Please design the upright that guides a lifting frame in a transport robot. Two stand in each robot, 320 mm apart, which makes 3,000 a year.

Heights are from the chassis pad it stands on. The pad is a round aluminium boss, 56 across and 38 thick, with a 20 mm locating bore 10 deep. It can be drilled to suit you and is open from below. The frame slides on a lined bush of 30 bore and 25 length, whose lower end is at 57 when down and 60 higher when up. When down, the frame rests on a rubber ring, 50 outside, 34 inside and 6 thick, whose top must be at 56. A 40 mm washer with a 10.5 hole is fixed on top of the column, at 144, to catch the frame.

Links carry the weight. The column takes 1 kN sideways, also with the frame up.

The bush sets the upper part: a journal ground to 29.96, up to height 144. The rubber ring sets the lower part, a foot 50 across and 50 high. The foot also gives a broad base on the boss and shortens the slim part.

With the frame up, the force acts about 80 mm above the shoulder. That is 80 N m on a 30 mm round, or 30 MPa, and it bends the journal by only 0.02 mm. A 2 mm fillet at its root eases the corner and just fits inside the ring's 34 bore.

A spigot 9 long centres the column in its boss. Four M8 threads on a 34 circle take screws from below, which leaves the foot free of a flange. An M10 thread in the top holds the washer. The column is C45, turned from both ends; journal and fillet are ground, and it is finished in black oxide.

The part in CadQuery (millimetres):

```python
"""Guide column."""

import math
import cadquery as cq

FRAME_FOOT_Z = 124
PAD_Z = 68
JOURNAL = 30
RUN_FIT = 0.04
COLUMN_TOP = 212
COLUMN_D = 50
COLUMN_PCD = 34
COLUMN_FILLET = 2
COLUMN_THREAD = 19
COLUMN_PILOT = 20
COLUMN_SPIGOT = 9
BUFFER_T = 6
PITCH = {3: 0.5, 4: 0.7, 5: 0.8, 6: 1, 8: 1.25, 10: 1.5}


def polar(r, angle):
    return r * math.cos(math.radians(angle)), r * math.sin(math.radians(angle))


def tan(angle):
    return math.tan(math.radians(angle))


def ring(pcd, count, start=0):
    return [polar(pcd / 2, start + 360 * k / count) for k in range(count)]


def turned(points):
    """The solid of revolution of a half section (r, z)."""
    return cq.Workplane("XZ").polyline(points).close().revolve(360, (0, 0), (0, 1))


def tapped(d, depth):
    """The room of a blind tapped hole, drilled three pitches deeper."""
    core, drilled = (d - PITCH[d]) / 2, depth + 3 * PITCH[d]
    return turned([(0, 0), (d / 2, 0), (d / 2, -depth), (core, -depth), (core, -drilled), (0, -drilled - core * tan(31))])


COLUMN_HOLES = ring(COLUMN_PCD, 4, 45)
COLUMN_SHOULDER, COLUMN_L = FRAME_FOOT_Z - BUFFER_T - PAD_Z, COLUMN_TOP - PAD_Z

run, spigot = (JOURNAL - RUN_FIT) / 2, (COLUMN_PILOT - RUN_FIT) / 2
column = (
    cq.Workplane("XZ")
    .moveTo(0, -COLUMN_SPIGOT)
    .lineTo(spigot, -COLUMN_SPIGOT)
    .lineTo(spigot, 0)
    .lineTo(COLUMN_D / 2, 0)
    .lineTo(COLUMN_D / 2, COLUMN_SHOULDER)
    .lineTo(run + COLUMN_FILLET, COLUMN_SHOULDER)
    .tangentArcPoint((run, COLUMN_SHOULDER + COLUMN_FILLET), relative=False)
    .lineTo(run, COLUMN_L)
    .lineTo(0, COLUMN_L)
    .close()
    .revolve(360, (0, 0), (0, 1))
    .faces("<Z or >Z")
    .edges("%CIRCLE")
    .chamfer(1)
    .cut(tapped(10, 20).translate((0, 0, COLUMN_L)))
)

foot_hole = tapped(8, COLUMN_THREAD).rotate((0, 0, 0), (1, 0, 0), 180)
for x, y in COLUMN_HOLES:
    column = column.cut(foot_hole.translate((x, y, 0)))

result = column
```
